A welding torch's clamp must be joined stiffly to a robot's wrist, yet no welding current may cross. This part is the neck between two metal pieces. Positions run forward from the rear piece's front face.

- Rear piece (at the robot's potential): a 20 mm square socket with 2.7 mm corner radii, 8 mm deep.
- Front piece (live): its rear face is at 18 mm, with an equal, parallel socket 6 mm deep, then a 12 mm hole up to 33 mm.
- One M8 screw from the front runs through everything into the rear piece and clamps with 12 kN. It is at the robot's potential, so it must not touch the front piece: its washer bears on a separate insulating ring, which lies on the front piece at 33 mm.
- Twist: up to 18 N m. The torch must always return to the same angle.
- Heat and spatter near the arc.
- 1,500 a year.

It has to insulate, stand the heat and bear a 12 kN clamp. Phenolic laminate does all three, where a thermoplastic would creep under the screw. I turn it from rod and mill the squares.

A round neck would rely on friction to hold the torch's angle. Square tenons carry the twist on their flanks instead: 18 N m puts about 11 MPa of shear into the 20 mm square. They are 19.94 mm across, for 0.06 mm of play. Their 3 mm corner radius is larger than the sockets', so the corners never jam.

The tenons are 0.2 mm longer than the sockets are deep. Their ends therefore seat on the floors, and the shoulders stay clear. The pressure is highest in front, round the 12 mm hole, at about 43 MPa. Between them the neck is 26 mm round, just wide enough to contain the square.

An 8.5 mm bore passes the screw. In front, a thin sleeve of 11.9 mm lines the live piece's hole and stops 0.5 mm short of its end, so it carries no load.

The part in CadQuery (millimetres):

```python
"""Holder insulator. z runs forward, and the rear piece's front face is at z = 158."""

import cadquery as cq

LEAD_IN = 0.5
RIM_LEAD_IN = 0.4

HOLDER_END, HOLDER_NOSE_X, HOLDER_NECK_D = 158, 176, 26
TENON = 20
TENON_PLAY = 0.06
TENON_R = 3
TENON_ENDS = (150, 182)
SHOULDER_GAP = 0.2
NOSE_D, NOSE_END = 11.9, 190.5
BORE_D = 8.5


def tenon_cutter(d, flats, r, z0, z1):
    """A square with round corners, milled on a bar of diameter d from z0 to z1."""
    square = (
        cq.Workplane("XY", origin=(0, 0, z0))
        .box(flats, flats, z1 - z0, centered=(True, True, False))
        .edges("|Z")
        .fillet(r)
        .rotate((0, 0, 0), (0, 0, 1), 45)
    )
    return cq.Workplane("XY", origin=(0, 0, z0)).circle((d + 1) / 2).extrude(z1 - z0).cut(square)


# Corners (radius, z), with every edge that stands out chamfered.
start, shoulder = TENON_ENDS
neck_r, nose_r, bore_r = HOLDER_NECK_D / 2, NOSE_D / 2, BORE_D / 2
contour = [
    (neck_r - LEAD_IN, start),
    (neck_r, start + LEAD_IN),
    (neck_r, shoulder - LEAD_IN),
    (neck_r - LEAD_IN, shoulder),
    (nose_r, shoulder),
    (nose_r, NOSE_END - RIM_LEAD_IN),
    (nose_r - RIM_LEAD_IN, NOSE_END),
    (bore_r + RIM_LEAD_IN, NOSE_END),
    (bore_r, NOSE_END - RIM_LEAD_IN),
    (bore_r, start + LEAD_IN),
    (bore_r + LEAD_IN, start),
]

flats = TENON - TENON_PLAY

result = (
    cq.Workplane("XZ")
    .polyline(contour)
    .close()
    .revolve(360, (0, 0, 0), (0, 1, 0))
    .cut(tenon_cutter(HOLDER_NECK_D, flats, TENON_R, start, HOLDER_END + SHOULDER_GAP))
    .cut(tenon_cutter(HOLDER_NECK_D, flats, TENON_R, HOLDER_NOSE_X - SHOULDER_GAP, shoulder))
)
```
